A C-shaped frame holds busbar trunking; this strap shuts its open front. Depths are from the frame's rear face.
- The frame's floor, 1.5 mm thick, has a slot 10 mm wide, from 45.75 to 49.6 mm. The strap hooks forward under the floor.
- Its upper end bears under the frame's top, 111.5 mm above the floor's underside, between sides 20 mm apart.
- Trunking reaches 46 mm.
- An M5 screw, at 55.2 mm, enters an open notch in the top and threads into the strap. Barbs 1.15 mm high hold its washer.
- With the screw backed off 1.6 mm, the strap must sink 0.8 mm, and swing forward 90° or more once lifted.
- Open, it must neither fall through the slot nor come out.
- Estimated pull when shut: 300 N.
- Folds need an inside radius of 0.8 times the thickness.

The pull runs down the middle of the long face, 8.2 mm behind the screw, and bends the upper tab and its fold. In S355, 12.5 mm wide and 2 mm thick, that is 300 × 8.2 / 8.33 = 295 MPa, plus 12 MPa of plain tension: under the yield of 355 MPa, though the inside of so tight a fold sees about 400 MPa and may yield at the skin. The whole section gives way only at 355 × 12.5 = 4400 N mm, against 2460; 1.5 mm sheet would pass 500 MPa and have nothing in hand. I stamp it from coil of the strap's own width and fold both ends forward at 1.6 mm inside radius.

Only a 9.5 mm toe passes the slot. The shoulders above it stand 0.8 mm over the floor when the strap is shut, which sets how far it sinks. They also stop it from falling through. Once the toe is in, two dents push out ears to 11.5 mm, too wide for the slot.

A drawn collar adds 1.2 mm to the tab, so the M5 thread has 3.2 mm, four pitches. A shallow rib stiffens the long face; it projects forward, away from the trunking.

The part in build123d (millimetres):

```python
"""Closing strap. A ribbed strip with a toe below and a tapped tab above. Origin: middle of its inner face."""

from build123d import *

T, R = 1.5, 1.2  # thickness of the frame (the stirrup, in the names below), and the inside radius of its bends
CORNER = T / 2  # radius of punched corners
STIRRUP_H = 113
UPPER_ARM, LOWER_ARM = 61, 55.5
STRAP_W = 12.5
TOE_W, SHOULDER_R = 9.5, 0.5  # only the toe passes the slot; the open strap stands on its shoulders
LIFT = 0.8  # with its screw slack the strap sinks so far, behind the barbs, and is lifted to open
STRAP_T, STRAP_R = 2, 1.6
STRAP_AT = 46  # its inner face, from the frame's rear face
SCREW_AT = 55.2  # far enough out for the collar to clear the bend
RIB_L, RIB_W, RIB_H, RIB_R, RIB_AT = 93, 2.4, 0.5, 0.8, 1.5
COLLAR_H = 1.2  # drawn collar for the M5 thread
EAR_W, EAR_L, EAR_AT, DENT_W, DENT_H = 1, 1.8, 3.7, 2.3, 0.6  # staked on the toe, so that it cannot rise out of its slot
SCREW = (5, 10, 8, 3.5)
STRAP_RO = STRAP_R + STRAP_T
STRAP_H = STRAP_T + STIRRUP_H - T
STRAP_BACK = STRAP_H / 2 - STRAP_RO
SHOULDER_Z = STRAP_T + T + LIFT - STRAP_H / 2
PIVOT_AT = STRAP_AT + STRAP_RO


def both_sides(half):
    """The whole outline from its right half."""
    return [*half, *[(-x, *rest) for x, *rest in reversed(half)]]


def panel(plane, corners, t=T):
    """Adds a flat of sheet on the plane; a corner is (x, y) or (x, y, radius)."""
    with BuildSketch(plane, mode=Mode.PRIVATE) as flat:
        Polygon(*[corner[:2] for corner in corners], align=None)
        for x, y, radius in [corner for corner in corners if len(corner) == 3]:
            fillet(flat.vertices().sort_by_distance((x, y, 0))[0], radius)
    extrude(flat.sketch, t, dir=plane.z_dir)


def fold(plane, start, end, angle=90, r=R, t=T):
    """Adds a bend to the left of the line from start to end, and gives the plane in which the sheet runs on."""
    start, end = Vector(start), Vector(end)
    edge = plane.location * Plane((start + end) / 2, x_dir=end - start, z_dir=(0, 0, 1)).location
    with BuildSketch(Plane(edge * Pos(Z=t / 2) * Rot(X=90)), mode=Mode.PRIVATE) as section:
        Rectangle((end - start).length, t)
    centre = Plane(edge * Pos(Z=r + t))
    revolve(section.sketch.face(), Axis(centre.origin, centre.x_dir), angle)
    return Plane(centre.location * Rot(X=angle) * Pos(Z=-r - t))


def tongue(width, length):
    """The outline of a straight leg with rounded corners."""
    return both_sides([(width / 2, 0), (width / 2, length, CORNER)])


staked = True

with BuildPart() as strap:
    half, neck = STRAP_W / 2, TOE_W / 2
    panel(Plane.XZ, both_sides([(neck, -STRAP_BACK), (neck, SHOULDER_Z, SHOULDER_R), (half, SHOULDER_Z), (half, STRAP_BACK)]), STRAP_T)
    toe = fold(Plane.XZ, (neck, -STRAP_BACK), (-neck, -STRAP_BACK), r=STRAP_R, t=STRAP_T)
    panel(toe, tongue(TOE_W, LOWER_ARM - PIVOT_AT), STRAP_T)
    tab = fold(Plane.XZ, (-half, STRAP_BACK), (half, STRAP_BACK), r=STRAP_R, t=STRAP_T)
    panel(tab, tongue(STRAP_W, UPPER_ARM - PIVOT_AT), STRAP_T)
    for face, mode in (STRAP_T, Mode.ADD), (0, Mode.SUBTRACT):  # the rib and its hollow
        with BuildSketch(Plane.XZ.offset(face)):
            with Locations((0, RIB_AT)):
                RectangleRounded(RIB_W + 2 * RIB_H, RIB_L + 2 * RIB_H, RIB_R + RIB_H)
        extrude(amount=RIB_H, taper=45, mode=mode)
    with BuildSketch(tab):
        with Locations((0, SCREW_AT - PIVOT_AT)):
            Circle((SCREW[0] + STRAP_T) / 2)
    extrude(amount=STRAP_T + COLLAR_H)
    with Locations(tab.location * Pos(Y=SCREW_AT - PIVOT_AT)):
        Hole(SCREW[0] / 2, STRAP_T + COLLAR_H)
    if staked:  # two dents on top of the toe push out its ears
        with BuildSketch(toe.offset(STRAP_T)):
            with Locations((0, EAR_AT)), GridLocations(TOE_W - DENT_W, 0, 2, 1):
                Rectangle(DENT_W, EAR_L)
        extrude(amount=-DENT_H, mode=Mode.SUBTRACT)
        with BuildSketch(toe):
            with Locations((0, EAR_AT)):
                Rectangle(TOE_W + 2 * EAR_W, EAR_L)
        extrude(amount=STRAP_T - DENT_H)

result = strap.part
```
